Low on each long side of a stool, a bar ties two legs together and carries one end of a crossbar. A foot may step on it. The datum is the bar's middle, at half its height.

- The legs' inner edges are 395 mm apart at that height and spread by 5.8° each toward the floor.
- Each leg is 22 mm thick, with a central mortise 8 mm wide, 32 mm high and 26 mm deep, square to its edge.
- The bar stands in a plane that leans 4°, its foot outward.
- The crossbar comes up from below at midspan, after the frame is glued. Its end is 38 mm wide and 16 mm thick, lies level, and finishes level with the bar's outer lower edge.
- A 4.8 mm wood screw rises through the crossbar's end and reaches 21 mm beyond it.
- Worst load: 883 N downward at midspan.

Make 1,200 a year, for indoor use.

Stepping on the middle governs, because that is also where the crossbar needs its notch. I make the bar from acacia, 42 mm high and 22 mm thick to match the legs. The notch takes 16 to 17.5 mm from below, since its roof is level while the bar leans, and leaves about 25 mm.

With hinged ends the moment is 883 x 395 / 4 = 87 N·m. On 25 mm of height and the 18.6 mm of width beside the screw's pilot, that is 45 MPa, about half of acacia's likely breaking stress. The notch corners raise it locally, so this needs a load test.

The notch is 41 mm wide, which leaves 1.5 mm each side for a bar fitted after gluing. The 3.4 mm pilot is 21 mm deep and stops inside the wood.

The tenons are 25 mm long, with 0.1 mm of play, and stand square to shoulders cut at 5.8°. Tenons and chamfers are cut lying flat; the notch and pilot follow from below.

The part in OpenSCAD (millimetres):

```openscad
// Long stretcher, drawn without its lean: from its middle, x runs along it, y up its face and z outward.

$fn = 96;

LENGTH = 425;  // over the frame's top corners
WIDTH = 340;
HEIGHT = 440;
SPLAY = 3;  // degrees: the legs' outer edges lengthwise
LEAN = 4;  // degrees: the side frames crosswise
STOCK = 22;
EASE = 1;  // chamfer on the edges that a hand meets
SADDLE_R = 1250;
LEG_TOP = 52;  // width at the top
TAPER = 2.8;  // degrees
STRETCHER_H = 42;
STRETCHER_Z = 48;  // its lower edge above the floor
LAP_H = 16;
NOTCH_W = 41;
TENON_T = 8;
TENON_PLAY = 0.1;
STRETCHER_TENON = [32, 25];
RELIEF_R = 2;  // the cutter's run-out at a tenon's root
LAP_PILOT_D = 3.4;
LAP_PILOT_DEPTH = 21;
eps = 0.01;

// Height of an arc above its lowest point.
function rise(x, radius) = radius - sqrt(radius^2 - x^2);

DIP = rise(LENGTH / 2, SADDLE_R);
STRETCHER_Y = STRETCHER_H / 2 - (HEIGHT - STRETCHER_Z) / cos(LEAN);
LEG_Y = rise(LENGTH / 2 - LEG_TOP, SADDLE_R) - DIP;
STRETCHER_DROP = (LEG_Y - STRETCHER_Y) / cos(SPLAY + TAPER);
STRETCHER_SHOULDER = LENGTH / 2 - LEG_TOP + STRETCHER_DROP * sin(SPLAY + TAPER);
CROSS_L = WIDTH + 2 * (HEIGHT - STRETCHER_Z) * tan(LEAN);
LAP_SCREW_Y = (CROSS_L - STOCK) / 2 - LAP_H * tan(LEAN);

// Both shoulders, with z pointing out of the bar and x up along the leg.
module at_shoulders() {
    for (side = [0, 1])
        mirror([side, 0, 0])
            translate([STRETCHER_SHOULDER, 0, 0])
                rotate([90, 0, 90 + SPLAY + TAPER])
                    children();
}

// The top of the lap's notch, with z plumb.
module at_notch() {
    translate([0, -STRETCHER_Y, STOCK / 2])
        rotate([LEAN - 90, 0, 0])
            translate([0, WIDTH / 2 - LAP_SCREW_Y, STRETCHER_Z + LAP_H - HEIGHT])
                children();
}

// A square tenon with a lead-in at its tip.
module tenon(size) {
    width = size[0] - TENON_PLAY;
    length = size[1];
    thickness = TENON_T - TENON_PLAY;
    difference() {
        hull() {
            translate([-width / 2, -thickness / 2, -eps])
                cube([width, thickness, length - EASE + eps]);
            translate([-width / 2, -thickness / 2 + EASE, -eps])
                cube([width, thickness - 2 * EASE, length + eps]);
        }
        for (x = [-width / 2, width / 2])
            translate([x, 0, RELIEF_R])
                rotate([90, 0, 0])
                    cylinder(r = RELIEF_R, h = 2 * TENON_T, center = true);
    }
}

module beyond_shoulder() {
    translate([-STRETCHER_H, -STRETCHER_H, 0])
        cube([2 * STRETCHER_H, 2 * STRETCHER_H, LENGTH / 2]);
}

module notch() {
    translate([-NOTCH_W / 2, -STOCK, -STRETCHER_H])
        cube([NOTCH_W, 2 * STOCK, STRETCHER_H]);
}

module pilot() {
    translate([0, 0, -eps])
        cylinder(d = LAP_PILOT_D, h = LAP_PILOT_DEPTH + eps);
}

module eased_stock() {
    rotate([90, 0, 90])
        linear_extrude(LENGTH, center = true)
            hull() {
                square([STRETCHER_H, STOCK - 2 * EASE], center = true);
                square([STRETCHER_H - 2 * EASE, STOCK], center = true);
            }
}

module bar() {
    difference() {
        union() {
            difference() {
                eased_stock();
                at_shoulders() beyond_shoulder();
            }
            at_shoulders() tenon(STRETCHER_TENON);
        }
        at_notch() {
            notch();
            pilot();
        }
    }
}

bar();
```
